- Side wall of a small walking toy. Its lower edge is also a foot: the toy of 190 g rests on two of these for half of every step.
- Datum: middle of the lower edge; y along the toy, z up.
- Two cross plates enter it with tabs 15 wide and 3 thick (±0.25). Tab centres: y ±24.5 at z 7.5, and y ±23 at z 47.5.
- Two pivot screws of 5 mm pass through at y ±56.5, z 8.5, and must turn freely.
- The pivots' fixed length, and bands that press on the outside, leave 3 mm for its thickness.
- A turning tube of 10 mm diameter crosses above it, centred at y 0, z 75. Stay below z 60.
- Length at most 165.
- A jammed leg puts about 10.5 N into the pivots.
- Indoor use, handled by children; 40,000 a year.

Everything this part meets lies in one plane, so it is a flat piece of 3 mm birch plywood, cut by laser with no tooling.

The foot should be long for stability. I start from a triangle of 150 base and 90 height and cut it off at 54.5, which leaves 15.5 mm under the tube. The slope saves wood where nothing is carried.

The tab slots are 15.35 by 3.35: the sheet may run 0.25 thick and the laser holds 0.1. The upper slots leave 2.6 mm of wood to the sloping edge, the thinnest place in the part. Under the lower slots there is 5.8 mm.

Pivot holes are 5.4, for free turning on a 5 mm screw. A 10.5 N jam gives 10.5 / (5 × 3) = 0.7 MPa in the hole, which is little for birch. The upper corners are rounded to R5 for small hands and the foot's tips to R1, which keeps nearly all of its length on the floor.

The part in build123d (millimetres):

```python
"""Body side, drawn lying flat: x here is the brief's y, y is the brief's z, and z is the thickness."""

from build123d import *

PLY = 3
BASE, APEX = 150, 90                # the triangle that legs and body sides share
TIP_R = 1
PIVOT_Y = 56.5
PIVOT_Z = 8.5
PIVOT_HOLE = 5.4
SIDE_H, SIDE_R = 54.5, 5
TAB_W = 15
SLOT_PLAY = 0.35                    # the plywood runs 0.25 thick or thin, the laser holds 0.1
BOTTOM_Z = 6
BOTTOM_TAB_Y = 24.5
TOP_Z = 46
TOP_TAB_Y = 23
BOTH = (-1, 1)

shoulder = BASE / 2 * (1 - SIDE_H / APEX)
with BuildPart() as side:
    with BuildSketch() as outline:
        Polygon((-BASE / 2, 0), (BASE / 2, 0), (shoulder, SIDE_H), (-shoulder, SIDE_H), align=None)
        fillet(outline.vertices().group_by(Axis.Y)[-1], SIDE_R)
        fillet(outline.vertices().group_by(Axis.Y)[0], TIP_R)
        with Locations(*[(s * y, z + PLY / 2) for y, z in ((BOTTOM_TAB_Y, BOTTOM_Z), (TOP_TAB_Y, TOP_Z)) for s in BOTH]):
            Rectangle(TAB_W + SLOT_PLAY, PLY + SLOT_PLAY, mode=Mode.SUBTRACT)
        with Locations((-PIVOT_Y, PIVOT_Z), (PIVOT_Y, PIVOT_Z)):
            Circle(PIVOT_HOLE / 2, mode=Mode.SUBTRACT)
    extrude(amount=PLY)

result = side.part
```
